- This part hangs a gear motor under a bracket, square to an upright worm, and supports the worm's lower bearing.
- Datum: where the motor axis (x) crosses the worm axis (z, up).
- Bracket: underside at z 14.75, open bore of 22 on the worm axis, three M3 threads on a 28 mm circle at 60°, 180° and 300° from the motor.
- Worm bearing: outside 22, with its shim's underside at z 18.25. The worm's 9.5 mm stem passes down.
- Motor: 26 mm, face at x 34, boss 14.96 × 2, four M3 on a 20 mm circle.
- Pinion: hub ends at x 20. A 6 × 15 × 5 ball bearing must support the shaft behind it.
- A bevel gear turns below the pinion; a floor lies at z −13.75.
- Load: 1,530 N down from the worm, 1.4 N m from the motor.
- Two a year, greased, enclosed.

The bevel pair meshes well only if the motor axis meets the worm axis. So the mount has a 3.5 mm spigot that enters the worm's own 22 mm bore, with 0.04 mm of play. The spigot's end also carries the worm bearing through its shim.

I mill it from 6061, as two a year don't justify a casting. A 4.5 mm plate lies against the bracket. Its three countersunk M3 screws share the worm's thrust, 1,530 / 3 = 510 N each. A 17 mm bore lets the stem through.

The motor wall runs from x 19.3 to 34. One 15 mm bore, cut from the motor's side, takes both the motor's boss and the ball bearing, so they line up. A 13 mm lip stops the bearing by its outer ring. Below the plate the space round the worm axis is left open for the gears.

CAD program (CadQuery, mm):

```python
"""Motor mount."""

import cadquery as cq

CLEAR = {2: 2.2, 2.5: 2.9, 3: 3.4, 4: 4.5, 5: 5.5}  # ISO 273
SUNK_HEAD = 2.24  # ISO 10642, times the thread
B696 = (6, 15, 5)
B7900 = (10, 22, 6)
SLIP = 0.04  # comes off a spigot or journal
SEAT = 0.01  # m5 on a small bearing's journal, N7 in its housing
LEAD_IN = 0.5
DISC_H = 30
FLANGE_Z = 30
DISC_Z = FLANGE_Z + 17
DISC_WALL = 2
DISC_TOP = DISC_Z + DISC_H
CEILING = DISC_TOP - DISC_WALL
SOCKET_DEPTH = 1
TABLE_TOP = FLANGE_Z + 17.5
PILLAR_L = CEILING - TABLE_TOP
DRIVE_Z = TABLE_TOP + PILLAR_L / 2  # height of the motor's axis in the whole product
MOUNT_WALL = 19.3
MOUNT_FACE = 34
MOUNT_T = 4.5
MOUNT_D = 36
MOUNT_CIRCLE = 28
SHIM_T = 0.5
SHOULDER_MOTOR = {"d": 26, "pcd": 20}
BRACKET_AXIS = 61
BRACKET_Z = DISC_TOP - SOCKET_DEPTH
SHOULDER_Z = BRACKET_Z + BRACKET_AXIS
WORM_SEATS = (-57, 16)  # undersides of the worm's two bearings, from SHOULDER_Z, the height of its wheel's axis

B696_LIP = 13
HOUSING_15 = B696[1] - SEAT

MOUNT_TOP, MOUNT_HALF, MOUNT_SEAT = BRACKET_Z - DRIVE_Z, SHOULDER_MOTOR["d"] / 2, MOUNT_WALL + 1
MOUNT_SPIGOT, MOUNT_BORE = SHOULDER_Z - DRIVE_Z + WORM_SEATS[0] - SHIM_T, 17

FLANGE_UNDER = MOUNT_TOP - MOUNT_T
HEIGHT = MOUNT_HALF + MOUNT_TOP

motor_face = cq.Workplane("YZ", origin=(MOUNT_FACE, 0, 0))
flange_underside = cq.Workplane(cq.Plane(origin=(0, 0, FLANGE_UNDER), xDir=(1, 0, 0), normal=(0, 0, -1)))

# round flange running into the motor's block
block = cq.Workplane("XY", origin=(0, -MOUNT_HALF, -MOUNT_HALF)).box(
    MOUNT_FACE, 2 * MOUNT_HALF, HEIGHT, centered=False
)
mount = (
    cq.Workplane("XY", origin=(0, 0, -MOUNT_HALF))
    .circle(MOUNT_D / 2)
    .extrude(HEIGHT)
    .union(block)
    .edges("|Z and (not >X)")
    .fillet(5.2)
    .edges("|Z and >X")
    .fillet(2.2)
)

# room under the flange
room = cq.Workplane("XY", origin=(-MOUNT_D, -MOUNT_D, -MOUNT_HALF)).box(
    MOUNT_D + MOUNT_WALL, 2 * MOUNT_D, FLANGE_UNDER + MOUNT_HALF, centered=False
)
mount = mount.cut(room)

# spigot and its bore
spigot = (
    cq.Workplane("XY", origin=(0, 0, MOUNT_TOP))
    .circle((B7900[1] - SLIP) / 2)
    .extrude(MOUNT_SPIGOT - MOUNT_TOP)
    .faces(">Z")
    .edges()
    .chamfer(LEAD_IN)
)
mount = (
    mount.union(spigot)
    .copyWorkplane(cq.Workplane("XY", origin=(0, 0, MOUNT_SPIGOT)))
    .hole(MOUNT_BORE, MOUNT_SPIGOT - FLANGE_UNDER)
)

# bearing housing, with a lead-in at its mouth
mount = (
    mount.copyWorkplane(motor_face)
    .cboreHole(B696_LIP, HOUSING_15, MOUNT_FACE - MOUNT_SEAT, MOUNT_FACE - MOUNT_WALL)
    .faces(">X")
    .edges("%CIRCLE")
    .chamfer(LEAD_IN)
)

# screw holes
mount = (
    mount.copyWorkplane(motor_face)
    .polarArray(SHOULDER_MOTOR["pcd"] / 2, 45, 360, 4)
    .hole(CLEAR[3], MOUNT_FACE - MOUNT_WALL)
    .copyWorkplane(flange_underside)
    .polarArray(MOUNT_CIRCLE / 2, 60, 360, 3)
    .cskHole(CLEAR[3], SUNK_HEAD * 3, 90, MOUNT_T)
)

result = mount
```
